- Still half of a lamp's tilt joint; friction against the other half holds the angle.
- Datum: pivot centre; joint plane x = 0; z toward the lamp's base.
- Other half: flat friction ring, radius 16.5 to 21.5 mm. Its neck collar, 24.4 mm across, 20.5 to 24.5 mm from the pivot, must strike a stop near 120° each way.
- Pivot bolt: journal 7.92 mm. Its 15.5 mm head presses a 16 mm disc spring on a seat 18.5 mm from the joint plane, with 380 N.
- Arm: a collar face at z = 32.5, bored 19.5 mm wide and 9.5 mm deep. A tube M10 × 1 screws in 10 mm; a 2.5 mm pin at y = −7.3 reaches 3.5 mm in.
- Wiring: a 5.3 mm sleeve from tube to joint, with 100 mm of slack round the bolt.
- Load: 50 N, 103 mm beyond the pivot.
- 1,000 a year.

Friction, wiring and the arm's fixing meet in this part, so it is a hollow hemisphere with a neck. It is sand-cast in brass CC754S; ball and neck are turned, and the ring face and hollow are milled.

The ball is 43 mm across. A hollow of 16.5 mm radius and 10 mm depth takes the coiled slack and leaves a ring at 19 mm mean radius: 380 × 0.15 × 19 mm = 1.1 N m. That carries the head and its bulb, about 0.3 kg at 50 mm or 0.15 N m, but it does not hold the angle under the 50 N load, which makes 50 × 103 mm = 5.2 N m. From about 10 N the joint slips, until the head points along the pull or the collars meet. If the angle is to stand under that load too, the spring must press with 5.2 N m / (0.15 × 19 mm) = 1,800 N, and the bolt must be sized for it, before the part is made. The floor is 8.5 mm thick, a long bearing for the journal in an 8 mm hole. The spring's seat is sunk into the ball.

The neck carries a 27 mm collar that serves as the stop. A shoulder lands on the arm, and a 19 mm spigot, 9 mm long, gives the tube's thread and the pin their depth. The 6.2 mm wireway slants 15° from the tube into a bay in the hollow, below the ring face, so the sleeve meets no moving edge.

CAD program (OpenSCAD, mm):

```openscad
// Fixed half.

$fn = 96;

TUBE_D = 10;
TUBE_PITCH = 1;
TUBE_GRIP = 10;
TAP_DRILL = TUBE_D - TUBE_PITCH;
TAP_RUN = 1.5;
PIN_HOLE = 2.6;
PIN_L = 12;
PIN_RUN = 0.5;
TOP_PIN_R = 7.3;
TOP_PIN_GRIP = 4;
DISC_T = 13.5;
BALL_R = 21.5;
NECK_GAP = 0.3;
FIXED_L = 32.5;
SPIGOT_D = 19;
SPIGOT_L = 9;
FIXED_END = FIXED_L + SPIGOT_L;
NECK_TAP = TUBE_GRIP + TAP_RUN;
NECK_DRILLED = 16;
NECK_PIN_DEPTH = PIN_L - TOP_PIN_GRIP - DISC_T + SPIGOT_L + 2 * PIN_RUN;
FIXED_NECK = [
    [0, 18], [11, 18], [11, 21.5], [13.5, 21.5, 1.9], [13.5, 25.5, 1.9],
    [9.5, 25.5, 1.5], [9.5, 30, 3], [10.8, 31.5], [10.8, FIXED_L],
    [SPIGOT_D / 2, FIXED_L], [SPIGOT_D / 2, FIXED_END - 0.5],
    [SPIGOT_D / 2 - 0.5, FIXED_END], [0, FIXED_END]
];
ROOM_R = 16.5;
ROOM_DEPTH = 10;
ROOM_CORNER = 4;
BAY_R = 6.5;
BAY_AT = 11.5;
WIREWAY = 6.2;
FIXED_WAY_AT = [1.1, 0, FIXED_END];
FIXED_WAY_TILT = [0, 15, 0];
FIXED_WAY_L = FIXED_END - BAY_AT;
SPRING_SEAT = 18.5;
SPRING_SEAT_D = 16.5;
JOURNAL_D = 8;
eps = 0.01;

function xy(c) = [c[0], c[1]];
function unit(v) = v / norm(v);

// The arc of radius r that rounds corner p between its neighbours a and b.
function arc(a, p, b, r) =
    let (
        u = unit(a - p),
        v = unit(b - p),
        half = acos(u * v) / 2,
        centre = p + unit(u + v) * r / sin(half),
        start = p + u * r / tan(half) - centre,
        from = atan2(start[1], start[0]),
        turn = (180 - 2 * half) * sign(cross(v, u)),
        steps = ceil($fn * abs(turn) / 360)
    )
    [for (i = [0:steps]) centre + r * [cos(from + turn * i / steps), sin(from + turn * i / steps)]];

// A line through the corners, rounded where they give a radius.
function profile(corners) =
    let (n = len(corners))
    [for (i = [0:n - 1])
        each len(corners[i]) > 2
            ? arc(xy(corners[(i + n - 1) % n]), xy(corners[i]), xy(corners[(i + 1) % n]), corners[i][2])
            : [xy(corners[i])]];

module turned(corners) {
    rotate_extrude() polygon(profile(corners));
}

// Turns +Z toward -X, into the half.
module inward() {
    rotate([0, -90, 0]) children();
}

// A hole of diameter d, down from the XY plane.
module bore(d, depth) {
    translate([0, 0, -depth]) cylinder(h = depth + eps, d = d);
}

// A ball with its neck along Z, less the side toward +X, where the other half turns.
module knuckle_half(neck, seat, seat_d) {
    difference() {
        union() {
            sphere(r = BALL_R);
            turned(neck);
        }
        // the seam between the halves
        rotate([0, 90, 0]) cylinder(h = BALL_R + eps, r = BALL_R + NECK_GAP);
        // room for the wires, and a bay that flares the wireway's mouth
        for (room = [[ROOM_R, 0], [BAY_R, BAY_AT]])
            translate([0, 0, room[1]]) inward()
                turned([[0, -eps], [room[0], -eps], [room[0], ROOM_DEPTH, ROOM_CORNER], [0, ROOM_DEPTH]]);
        // spot face for the disc spring
        translate([-seat, 0, 0]) inward() cylinder(h = BALL_R, d = seat_d);
    }
}

difference() {
    knuckle_half(FIXED_NECK, SPRING_SEAT, SPRING_SEAT_D);
    translate([0, 0, FIXED_END]) {
        bore(TAP_DRILL, NECK_DRILLED);
        bore(TUBE_D, NECK_TAP);
        translate([0, -TOP_PIN_R, 0]) bore(PIN_HOLE, NECK_PIN_DEPTH);
    }
    translate(FIXED_WAY_AT) rotate(FIXED_WAY_TILT) bore(WIREWAY, FIXED_WAY_L);
    inward() cylinder(h = BALL_R, d = JOURNAL_D);
}
```
